A wrist strap on a washable therapy glove ends on a loop-faced cuff flap. Please design the patch on the strap's inner face that holds it there.

Take as datum the line where the flap stops being flat. Before it the flap is flat; beyond it the surface turns away round a radius of 9.75 mm. The strap crosses this line about 9 degrees off square and runs on for 24 mm. It is 30 mm wide, narrowing from one side to 22 mm over its last 20 mm, and it veers toward the other side, whose edge stays straight. The strap's inner face stands 1.5 mm off the flap.

The strap pulls with some 20 N along its length. The wearer's carer needs a free end to lift it by. Yearly need: 20,000.

Nylon hook tape grips the flap's loop face directly, and at 1.5 mm with its pile it fills the space under the strap. At about 8 N/cm², 20 N needs 2.5 cm².

The patch is 22 x 19 mm, or 4.2 cm², which holds about 33 N. The 19 mm width keeps it inside the strap although the strap runs 9 degrees askew and narrows towards its end. For that, the patch's middle stands 3 mm off the strap's middle at the datum line, toward the straight edge; if it were centred there, one corner would pass the narrowing edge.

Its length lies across the datum line: 7 mm on the flat and the rest round the curve, through 80 degrees. The pull then runs along the surface and loads the hooks mainly in shear, which they resist far better than peeling. The patch stops short of the strap's end, and that leaves a plain tab for the carer's fingers.

It is a plain rectangle in the flat, cut from the roll with a steel-rule die. The tape is flexible enough to take the 9.75 mm radius when the strap is closed.

The part in CadQuery (millimetres):

```python
"""Strap hook, in the shape it takes on the closed flap.

x = 0 is its end on the flat, and the datum line lies at x = 7. z = 0 is the flap's face; the strap lies above the patch.
"""

import math
import cadquery as cq

CLOTH = 2.0
HOOK_T = 1.5  # hook tape, with its pile
K = 0.5  # cloth bends about its middle
LITTLE_FLAP_R = 6.0
THUMB_FLAP_R = LITTLE_FLAP_R + (CLOTH + HOOK_T) / 2

STRAP_HOOK_FLAT = 7.0
LENGTH = 22.0  # in the flat
WIDTH = 19.0

radius = THUMB_FLAP_R + CLOTH  # inside
angle = 80.0  # down
allowance = math.radians(angle) * (radius + K * HOOK_T)
tail = LENGTH - STRAP_HOOK_FLAT - allowance  # straight beyond the fold


def bent(turn, height, beyond=0.0):
    """The (x, z) of a point at this height above the strap's lower face, after a turn in degrees."""
    a, r = math.radians(turn), radius + height
    return (
        STRAP_HOOK_FLAT + r * math.sin(a) + beyond * math.cos(a),
        r * math.cos(a) - radius - beyond * math.sin(a),
    )


result = (
    cq.Workplane("XZ")
    .moveTo(0, 0)
    .lineTo(STRAP_HOOK_FLAT, 0)
    .threePointArc(bent(angle / 2, 0), bent(angle, 0))
    .lineTo(*bent(angle, 0, tail))
    .lineTo(*bent(angle, HOOK_T, tail))
    .lineTo(*bent(angle, HOOK_T))
    .threePointArc(bent(angle / 2, HOOK_T), (STRAP_HOOK_FLAT, HOOK_T))
    .lineTo(0, HOOK_T)
    .close()
    .extrude(WIDTH / 2, both=True)
)
```
